A hand-turned steel screw ties a centrifuge rotor down, and this part takes its thrust. It sits loosely in a steel nut, in a flat-bottomed seat 23 mm across and 9 mm deep.

The screw is 10 mm across and passes through you. Its 15 mm shoulder, with a 0.5 mm root radius, lands on your floor and turns there under 2.5 kN. It must not seize, even after years of ethanol wiping.

You also locate the foot of a coil spring, 19 mm outside, that surrounds the shoulder and lifts the undone screw. The handle's underside comes down to 13 mm above your floor when tight. We need 2,000 a year.

Steel turning on stainless steel under load tends to gall, so the cup is phosphor bronze, turned from bar. It is left bare all over: nickel plating would cover the floor, and the shoulder would turn on nickel, which tends to gall on steel too, and not on the bronze. Ethanol doesn't harm bare phosphor bronze.

The shoulder bears on a ring from 11.2 to 15 mm across: 2,500 / 78 mm² = 32 MPa, which bronze carries easily on a 2 mm floor. The 10.2 mm hole has a 0.5 mm chamfer so that the shoulder's root radius doesn't ride on its edge.

The wall keeps the spring central. Its 19.6 mm bore leaves 0.3 mm a side, enough for the coils to move. The cup is 11.5 mm high, which puts its rim 3.5 mm under the tightened handle and 2.5 mm above the nut. Outside it measures 22.9 mm, with a chamfered foot to drop into the seat and a rounded rim.

The model, in build123d:

```python
"""Thrust cup, phosphor bronze, left unplated: the screw's steel shoulder turns on the bare floor."""

from build123d import *

CUP_D, CUP_BORE = 23, 19.6
CUP_H = 11.5
CUP_FLOOR = 2
SCREW_HOLE = 10.2
STEM_ROOT = 0.5
CUP_OUTSIDE = [(CUP_D / 2 - 0.6, 0), (CUP_D / 2 - 0.05, 0.55), (CUP_D / 2 - 0.05, CUP_H, 1.4)]
CUP_INSIDE = [(CUP_BORE / 2, CUP_H), (CUP_BORE / 2, CUP_FLOOR), (SCREW_HOLE / 2 + STEM_ROOT, CUP_FLOOR),
              (SCREW_HOLE / 2, CUP_FLOOR - STEM_ROOT), (SCREW_HOLE / 2, 0)]


def outline(corners):
    """The face inside an outline, with its corners rounded."""
    with BuildSketch() as face:
        with BuildLine():
            Polyline([c[:2] for c in corners], close=True)
        make_face()
        for x, y, radius in (c for c in corners if len(c) == 3):
            fillet(face.vertices().sort_by_distance((x, y, 0))[0], radius)
    return face.sketch


with BuildPart() as cup:
    with BuildSketch(Plane.XZ):
        add(outline(CUP_OUTSIDE + CUP_INSIDE))
    revolve(axis=Axis.Z)

result = cup.part
```
